Inside a survey aircraft's wing, 1 mm ASA skins need backing between two ribs, or they buckle. 200 port pieces a year.

Datum: x from the aircraft's centre plane, y aft from the leading edge at x 100, z up from the chord plane.
- Ribs end at x 122 and begin again at x 385.
- Section: chord 279 at x 100, 184 at x 1,130; leading edge swept back 79 between them; 12% thick, 3% camber.
- Spar at 43% of the chord: a 3 mm web between caps 8 x 1 under each skin. At x 160 and 345 the web is notched from below, 12.5 wide and up to z 5.15, so that foam can cross.
- Sleeves along x, slid in from the root: 22 across at y 107, z 7.5; 14 wide by 12 high at y 196, z 6.
- Leads, 4 mm thick at most, run from a plug at y 161 to one at y 171. Three thinner ones, for the aileron's servo, go from the first plug through a 7 mm hole in the outer rib at y 148, z 7.
- Skin stress: up to 6.5 MPa at 3 g and 45 °C.
- Weight counts.

Full foam would back the skins best and weigh most, so I cut pockets right through and leave webs. A 1 mm skin free over 28 mm buckles at about 3.6 x 2,000 x (1/28)² = 9 MPa, above the 6.5 asked for; the widest pocket is about that. Cross bridges of 12 mm tie the webs together.

Grooves for the sleeves open upward, so that the mould can form them. The lead channel is open above too and runs over one row of pockets, so foam lies below it mainly at the bridges. It frees up to 31 mm of upper skin, good for 7.5 MPa. Beside the outer rib it opens to 36, where the leads bend; that patch reaches only 5.6 MPa on paper, and I want it tested.

Between the main sleeve and the web only 1 to 4 mm of foam would stand near the root. It would tear, so from just above the chord plane it is left out up to x 210.

The piece is foamed in a closed mould, with 1° of draft and 3 mm corners in the pockets.

The part in FreeCAD (millimetres):

```python
"""Port inner core. x and z are the brief's; y here is 361 more than the brief's."""

import math

import FreeCAD as App
import Part
from FreeCAD import Vector

GLUE = 0.15  # bond line
PLY = 3  # formers, decks, ribs and spar webs
FAR = 400  # length of a cut that goes right through
ROOT_X = 100
PANEL_X = 1130
SKIN = 1

CAMBER, WING_EDGE = 3, 2.3  # per cent of the chord; thickness of the trailing edge
WING_ROOT = (ROOT_X, 361, 640, 12)  # x, lead, trail, thickness in per cent of the chord
WING_END = (PANEL_X, 440, 624, 11)
TIP_SPIGOT = 15
MAIN_JOINER, REAR_JOINER = (468, 7.5, 20, 16), (557, 6, 10, 8)  # y, z, outside, inside
JOINER_PLAY = 0.1
SLEEVE_WALL = 0.95
JOINER_SLOTS = (0, 2)  # the main joiner alone places a wing fore and aft: the wing's rear sleeve is so much wider than high
SPAR_AT, SPAR_FROM, SPAR_LAP, CAP = 0.43, 104, 5, (8, 1)
ROOT_RIB_END = 122
BOOM_RIB = (385, 417)
CORE_SHARE, CORE_BRIDGES, CORE_BRIDGE, CORE_FLOOR = 0.87, (160, 345), 12, 2  # foam cores
CORE_CHANNEL = ((120, 509.5), (345, 509.5), (365, 505), (390, 505), (390, 541), (350, 541), (290, 536), (120, 532))  # for the leads: x, y
CORE_POCKETS = (128, 379, ((0.06, 0.16), (0.18, 0.27), (0.52, 0.615), (0.745, 0.84)))  # from x to x, and between which shares of the chord
CORE_DRAFT, CORE_CORNER, CORE_SLIVER = 1, 3, 210  # up to this x no foam stands between the main sleeve and the web


def block(x0, x1, y0, y1, z0, z1):
    return Part.makeBox(x1 - x0, y1 - y0, z1 - z0, Vector(x0, y0, z0))


def foil_point(row, v, depth=0):
    """A point of a four-digit section: v runs from -1 at the lower trailing edge through 0 at the nose to 1."""
    x, lead, trail, thick = row

    def skin(v):
        u, chord = 1 - math.cos(v * math.pi / 2), trail - lead
        half = thick / 20 * (0.2969 * math.sqrt(u) - 0.126 * u - 0.3516 * u ** 2 + 0.2843 * u ** 3 - 0.1036 * u ** 4)
        mean = CAMBER / 100 * (1 - ((u - 0.4) / (0.4 if u < 0.4 else 0.6)) ** 2)
        return Vector(x, lead + chord * u, chord * mean + math.copysign(chord * half + WING_EDGE / 2 * u, v))

    along = (skin(min(v + 1e-4, 1)) - skin(max(v - 1e-4, -1))).normalize()
    return skin(v) + Vector(0, along.z, -along.y) * depth


def round_nose(share):
    return math.acos(1 - share) * 2 / math.pi


def foil_wire(row, depth=0, upto=1, count=28):
    end = round_nose(upto)
    points = [foil_point(row, -end + 2 * end * k / count, depth) for k in range(count + 1)]
    spline = Part.BSplineCurve()
    spline.interpolate(Points=points, Parameters=[float(k) for k in range(count + 1)])
    return Part.Wire([spline.toShape(), Part.LineSegment(points[-1], points[0]).toShape()])


def wing_row(x):
    share = (x - ROOT_X) / (PANEL_X - ROOT_X)
    return tuple(a + (b - a) * share for a, b in zip(WING_ROOT, WING_END))


def wing_piece(x0, x1, depth, upto=1):
    return Part.makeLoft([foil_wire(wing_row(x), depth, upto) for x in (x0, x1)], True, True)


def chord_y(x, share):
    _, lead, trail, _ = wing_row(x)
    return lead + share * (trail - lead)


def sleeve_d(joiner):
    return joiner[2] + JOINER_PLAY + 2 * SLEEVE_WALL


def spar_line(way, depth):
    """Frame on the spar, depth under the upper or lower skin: x along it, z square to the skin."""
    v = way * round_nose(SPAR_AT)
    a, b = (foil_point(wing_row(x), v, depth) for x in (SPAR_FROM, PANEL_X - TIP_SPIGOT - 1))
    middle = wing_row(PANEL_X / 2)
    outward = foil_point(middle, v) - foil_point(middle, v, 1)
    along = (b - a).normalize()
    outward = outward - along * outward.dot(along)
    return App.Placement(a, App.Rotation(along, outward.cross(along), outward, "XZY"))


def spar_y(x):
    return chord_y(x, SPAR_AT)


CAP_DEPTH = SKIN + GLUE
SPAR_SWEEP = math.degrees(math.atan2(spar_y(PANEL_X) - spar_y(ROOT_X), PANEL_X - ROOT_X))
SPAR = App.Placement(Vector(SPAR_FROM, spar_y(SPAR_FROM), 0), App.Rotation(Vector(0, 0, 1), SPAR_SWEEP))


def prism(points, low, high):
    corners = [Vector(x, y, low) for x, y in points]
    return Part.Face(Part.makePolygon(corners + corners[:1])).extrude(Vector(0, 0, high - low))


def along_spar(x):
    return (x - SPAR_FROM) / math.cos(math.radians(SPAR_SWEEP))


def sleeve_groove(joiner, more):
    """Open upward, in the inner core."""
    y, z = joiner[:2]
    r = sleeve_d(joiner) / 2 + GLUE
    left, right = y - more / 2, y + more / 2
    slant = r * math.sqrt(0.5)

    def p(y, z):
        return Vector(ROOT_X, y, z)

    if more:
        bottom = [
            Part.Arc(p(left - r, z), p(left - slant, z - slant), p(left, z - r)),
            Part.LineSegment(p(left, z - r), p(right, z - r)),
            Part.Arc(p(right, z - r), p(right + slant, z - slant), p(right + r, z)),
        ]
    else:
        bottom = [Part.Arc(p(y - r, z), p(y, z - r), p(y + r, z))]
    top = Part.makePolygon([p(right + r, z), p(right + r, 30), p(left - r, 30), p(left - r, z)])
    outline = Part.Wire([edge.toShape() for edge in bottom] + top.Edges)
    return Part.Face(outline).extrude(Vector(FAR, 0, 0))


def pocket_outline(corners, grow, z):
    """Counterclockwise, with rounded corners, at height z and grown by so much."""
    arcs = []
    for before, corner, after in zip(corners[-1:] + corners[:-1], corners, corners[1:] + corners[:1]):
        back, on = (before - corner).normalize(), (after - corner).normalize()
        centre = corner + (back + on) * (CORE_CORNER / back.cross(on).Length) + Vector(0, 0, z)
        start = math.atan2(-back.y, -back.x) - math.pi / 2
        turn = math.pi - back.getAngle(on)
        circle = Part.Circle(centre, Vector(0, 0, 1), CORE_CORNER + grow)
        arcs.append(Part.ArcOfCircle(circle, start, start + turn).toShape())
    edges = []
    for arc, following in zip(arcs, arcs[1:] + arcs[:1]):
        a = arc.valueAt(arc.LastParameter)
        b = following.valueAt(following.FirstParameter)
        edges += [arc, Part.LineSegment(a, b).toShape()]
    return Part.Wire(edges)


def core_pockets():
    """Between the webs and the bridges, narrowest in the chord plane."""
    x0, x1, lanes = CORE_POCKETS
    stops = [x0, *(x + way * CORE_BRIDGE / 2 for x in CORE_BRIDGES for way in (-1, 1)), x1]
    grow = 30 * math.tan(math.radians(CORE_DRAFT))
    pockets = []
    for inner, outer in zip(stops[::2], stops[1::2]):
        for front, rear in lanes:
            corners = [Vector(x, chord_y(x, share), 0) for x, share in ((inner, front), (outer, front), (outer, rear), (inner, rear))]
            sections = [pocket_outline(corners, more, z) for more, z in ((grow, -30), (0, 0), (grow, 30))]
            pockets.append(Part.makeLoft(sections, True, True))
    return pockets


x0, x1 = ROOT_RIB_END + 0.3, BOOM_RIB[0] - 0.3
core = wing_piece(x0, x1, SKIN + GLUE, CORE_SHARE)

# the spar's caps
for way in (1, -1):
    cap = block(0, FAR, -CAP[0] / 2 - 0.3, CAP[0] / 2 + 0.3, -CAP[1] - GLUE, 5)
    core = core.cut(cap.transformed(spar_line(way, CAP_DEPTH).toMatrix()))

# the web's slot, which bridges cross under the half laps
web = block(0, FAR, -PLY / 2 - GLUE, PLY / 2 + GLUE, -50, 50)
for x in CORE_BRIDGES:
    web = web.cut(block(along_spar(x) - CORE_BRIDGE / 2, along_spar(x) + CORE_BRIDGE / 2, -10, 10, -50, SPAR_LAP - GLUE))
core = core.cut(web.transformed(SPAR.toMatrix()))

for pocket in core_pockets():
    core = core.cut(pocket)

# the ways for the cables
core = core.cut(prism(CORE_CHANNEL, CORE_FLOOR, 50))
core = core.cut(prism([(ROOT_X, MAIN_JOINER[0]), (CORE_SLIVER, MAIN_JOINER[0]), *((x, spar_y(x)) for x in (CORE_SLIVER, ROOT_X))], CORE_FLOOR / 2, 50))

for joiner, more in zip((MAIN_JOINER, REAR_JOINER), JOINER_SLOTS):
    core = core.cut(sleeve_groove(joiner, more))

result = core.removeSplitter()
Part.show(result)
```
